Inside a boom, the fixed end of a leaf chain runs level along the floor, then turns 15° down through a slot to its anchor below. Design the piece that the chain lies on at the turn.

- Datum: the point where the chain's two straight centrelines meet.
- The chain is 14 mm thick. Its underside runs 4.8 mm above the floor, which is 9.5 mm thick.
- The slot is 40 mm wide with round ends. It starts 58 mm before the datum and ends 201 mm after it.
- The chain pulls with up to 44 kN. It does not travel here; it only stretches and is adjusted.
- The chain must not bear on the slot's edge.
- The piece goes in before the boom is closed, and cannot be reached later.
- 180 a year.

At 44 kN and 15° the chain presses down with 2 × 44 × sin 7.5° = 11.5 kN. On the bare slot edge that would fall on one line. A curved strip spreads it over an arc about 40 mm long.

The strip is 4.8 mm S355, which just fills the space between floor and chain. It has one bend of 15° with an inside radius of 150 mm, and the chain lies on the outer face.

The level leg starts 110 mm before the datum, so about 50 mm of it rests on solid floor ahead of the slot. The other leg follows the chain down for about 59 mm. At 39.7 mm wide, the strip drops into the 40 mm slot, which locates it sideways; lengthwise it is set with its level end 52 mm ahead of the slot. Under the bend there is only the open slot, so the welds carry the 11.5 kN: both long edges must be welded to the slot's sides all along the bend, from below. From above there is no room for an even weld, as the strip's outer face sinks from 4.8 mm above the floor to 0.5 mm below it. Under the strip, at least 4.4 mm of the slot's sides stays free, and a 2 mm throat needs legs of 2.8 mm. With that throat over the 40 mm arc, these welds see 11,500 / (2 × 40 × 2) = 72 N/mm², which is low for S355. It is cut flat, bent once and welded in, so nothing can come loose where no one can reach it.

The model, in CadQuery:

```python
"""Chain slide."""

from math import cos, radians, sin, tan
import cadquery as cq

T5 = 4.76
WELD_GAP = 0.3  # the strip is this much narrower than the slot
CHAIN_T = 14
CHAIN_DIP = 15
CHAIN_BEND = 150
CHAIN_SLOT_W = 40


def polar(r, angle, about=(0, 0)):
    return about[0] + r * cos(radians(angle)), about[1] + r * sin(radians(angle))


def make_chain_slide():  # the return chain's standing end lies on it
    top = CHAIN_T / 2  # from the chain's middle line to the strip
    bottom = top + T5
    outside = CHAIN_BEND + T5
    depth = bottom + CHAIN_BEND
    centre = (-depth * tan(radians(CHAIN_DIP / 2)), -depth)
    end = polar(60, -CHAIN_DIP)

    return (
        cq.Workplane("XY")
        .moveTo(-110, -top)
        .lineTo(centre[0], -top)
        .threePointArc(polar(outside, 90 - CHAIN_DIP / 2, centre), polar(outside, 90 - CHAIN_DIP, centre))
        .lineTo(*polar(top, -90 - CHAIN_DIP, end))
        .lineTo(*polar(bottom, -90 - CHAIN_DIP, end))
        .lineTo(*polar(CHAIN_BEND, 90 - CHAIN_DIP, centre))
        .threePointArc(polar(CHAIN_BEND, 90 - CHAIN_DIP / 2, centre), (centre[0], -bottom))
        .lineTo(-110, -bottom)
        .close()
        .extrude((CHAIN_SLOT_W - WELD_GAP) / 2, both=True)
    )


result = make_chain_slide()
```
